In a camera head, this part holds a worm in mesh with its wheel, and also carries the motor's plate and an encoder. The origin is on the worm's axis, opposite the wheel's centre; x runs along the worm and z along the wheel's axis, 47.6 mm away. Two bearings, 26 mm outside and 8 mm wide, sit at x −35 to −27 and 27.5 to 35.5, with a 0.5 mm shim outside the second. The wheel is 79 mm over its teeth and 12 mm wide. The part stands on a pad at z −35, held from below by M5 screws at x ±16. The motor plate closes the face at x 36 with M3 screws at y ±11, z −22 and 12.5. The encoder sits at z 17 with M3 screws at x −32, y ±11.5. At 15 N m on the wheel, the worm thrusts with 400 N. Yearly need: 300.

Both bearings must share one line, so I mill the part from a single block of aluminium 6061-T6 and bore both seats in one set-up.

It is a U: a 10 mm base and two 10 mm uprights, 31 mm wide. The uprights stand 53 mm apart. The wheel's rim is 23 mm off centre where it passes their edges, which leaves 3 mm or more along x on each side. The least gap is at the corner of the motor's upright, 41.3 mm from the wheel's centre: 1.8 mm.

The 26 mm bore enters from the motor's end and stops 2 mm short of the far face, where a 20 mm hole goes on. That 2 mm shoulder takes thrust one way: 400 N over π × 26 × 2 mm is 2.5 MPa. The motor plate takes it the other way, through the shim that sets the end play.

The base has M5 threads right through. The upper motor plate screws also go through their upright; the lower ones are blind.

The model, in build123d:

```python
"""Worm carrier. The origin here is the wheel's centre, so the worm's axis lies at y = -47.6."""

import math
from build123d import *

CUT = Mode.SUBTRACT
UP = (0, 0, 1)
DOWN = (0, 0, -1)
EAST = (1, 0, 0)
NORTH = (0, 1, 0)
BOTH = (-1, 1)
PITCH = {2: 0.4, 3: 0.5, 4: 0.7, 5: 0.8, 6: 1, 8: 1.25}


def cos(angle):
    return math.cos(math.radians(angle))


def spot(x, y, z, way=UP):
    """A place whose z points the given way: out of a hole, or from a screw's tip to its head."""
    return Location(Plane((x, y, z), x_dir=NORTH if abs(way[0]) > 0.99 else Vector(EAST) - Vector(way).normalized() * Vector(way).normalized().X, z_dir=way))


CHEEK_T = 8
MODULE = 1.25
WHEEL_TEETH = 60
WORM_D = 20
LEAD = math.pi * MODULE
HELIX = math.degrees(math.atan(LEAD / (math.pi * WORM_D)))
WHEEL_D = MODULE * WHEEL_TEETH / cos(HELIX)
CENTRES = (WHEEL_D + WORM_D) / 2
UNIT_RISE = 35
WORM_BEARINGS = (-35, 27.5)
MOTOR_X = 36
WORM_AXIS = spot(0, -CENTRES, 0, EAST)
WORM_CARRIER_SCREWS = [spot(x * 16, -CENTRES, -UNIT_RISE - CHEEK_T, DOWN) for x in BOTH]
MOTOR_PLATE_SCREWS = [spot(MOTOR_X + 3, -CENTRES + y * 11, z, EAST) for y in BOTH for z in (-22, 12.5)]
READER_SCREWS = [spot(-32, -CENTRES + y * 11.5, 21) for y in BOTH]


def outline(points, plane=Plane.XY):
    """A closed sketch through the points; a third number rounds that corner."""
    if sum(a[0] * b[1] - b[0] * a[1] for a, b in zip(points, points[1:] + points[:1])) < 0:
        points = points[::-1]
    with BuildSketch(plane) as sketch:
        Polygon(*[p[:2] for p in points], align=None)
        for x, y, radius in [p for p in points if len(p) == 3]:
            fillet(sketch.vertices().sort_by_distance((x, y, 0))[0], radius)
    return sketch.sketch


def prism(points, start, end, plane=Plane.XY, mode=Mode.ADD):
    extrude(outline(points, plane.offset(start)), amount=end - start, dir=plane.z_dir, mode=mode)


def rounds(places, d, start, end, mode=Mode.ADD):
    """Cylinders along the z of each place."""
    with Locations(*[place * Pos(0, 0, (start + end) / 2) for place in places]):
        Cylinder(d / 2, abs(end - start), mode=mode)


def drill(places, d, depth, below=0):
    rounds(places, d, -below - depth, -below, CUT)


def tap(places, d, depth, below=0):
    """Blind tapped holes, drilled three pitches deeper than the thread."""
    drill(places, d, depth, below)
    drill(places, round(d - PITCH[d] + 0.01, 1), depth + 3 * PITCH[d], below)


with BuildPart() as carrier:
    prism([(-37, -UNIT_RISE), (MOTOR_X, -UNIT_RISE), (MOTOR_X, 17), (26, 17), (26, -25), (-27, -25), (-27, 17), (-37, 17)], CENTRES - 15.5, CENTRES + 15.5, Plane.XZ)
    rounds([WORM_AXIS], 26, WORM_BEARINGS[0], MOTOR_X, CUT)
    rounds([WORM_AXIS], 20, -37, MOTOR_X, CUT)
    drill(WORM_CARRIER_SCREWS, 5, 10, CHEEK_T)
    drill(MOTOR_PLATE_SCREWS[1::2], 3, 10, 3)
    tap(MOTOR_PLATE_SCREWS[::2], 3, 6, 3)
    tap(READER_SCREWS, 3, 5, 4)

result = carrier.part
```
